A chain idler has to be held at the right distance from its tensioner arm, on one M8 bolt. Take the near face of the idler's 8 × 22 × 7 bearing as zero: the arm's face is at 21 mm, and the arm is 5 mm thick with a 10.5 mm hole, too large for the bolt. Only the bearing's inner ring, about 12.5 mm across, may be touched. The turning idler reaches 3 mm past the bearing, with an 18 mm bore. About 190 N acts sideways on the idler at the drive's peak torque, and about 250 N for an instant when a wheel jams. It works indoors among metal dust, and the robot's yearly need is two.

Three diameters do three jobs. A 12 mm nose, 2 mm long, presses on the inner ring alone, so that the bearing's seal and outer ring stay free. The body is 16 mm across: it gives a broad seat on the arm and still clears the idler's 18 mm bore by 1 mm all round.

At the far end a 10.4 mm spigot enters the arm's 10.5 mm hole and centres the bolt, which would otherwise have more than a millimetre of play to either side. The spigot is 4 mm long in a 5 mm arm, so the bolt's washer clamps the arm and not the spigot's end.

From bearing to arm the spacer measures 21 mm, 25 mm in all, with an 8.2 mm bore. It is turned in two chuckings from 303 stainless bar, which cuts freely and needs no coating that would change the fits.

CAD program (FreeCAD, mm):

```python
"""Long idler spacer."""

import FreeCAD as App
import Part
from FreeCAD import Vector

HALF_W = 360
CHAIN_Y = 393
TOOTH_T = 4
UPPER = dict(x=-285, z=102, turn=-38, wound=21, arm=100, hole_at=80, hole=10.5, wide=25, flange=45, foot=8, tube=30, high=64, screw=8)
ARM_T = 5
IDLER_BEARING = (8, 22, 7)  # 608
SPACER_D, SPACER_BORE, SPACER_NOSE_D, SHIM_T, SPIGOT_D, SPIGOT_L = 16, 8.2, 12, 2, 10.4, 4
TOOTH_IN_Y = CHAIN_Y - TOOTH_T / 2


def spacer_length(unit):
    return HALF_W + unit["high"] - ARM_T - TOOTH_IN_Y - IDLER_BEARING[2]


unit = UPPER
spigot = SPIGOT_L

spacer = Part.makeCylinder(SPACER_NOSE_D / 2, SHIM_T)
spacer = spacer.fuse(Part.makeCylinder(SPACER_D / 2, spacer_length(unit) - SHIM_T, Vector(0, 0, SHIM_T)))
if spigot:
    spacer = spacer.fuse(Part.makeCylinder(SPIGOT_D / 2, spacer_length(unit) + spigot))
spacer = spacer.cut(Part.makeCylinder(SPACER_BORE / 2, spacer_length(unit) + spigot))

result = spacer.removeSplitter()
Part.show(result)
```
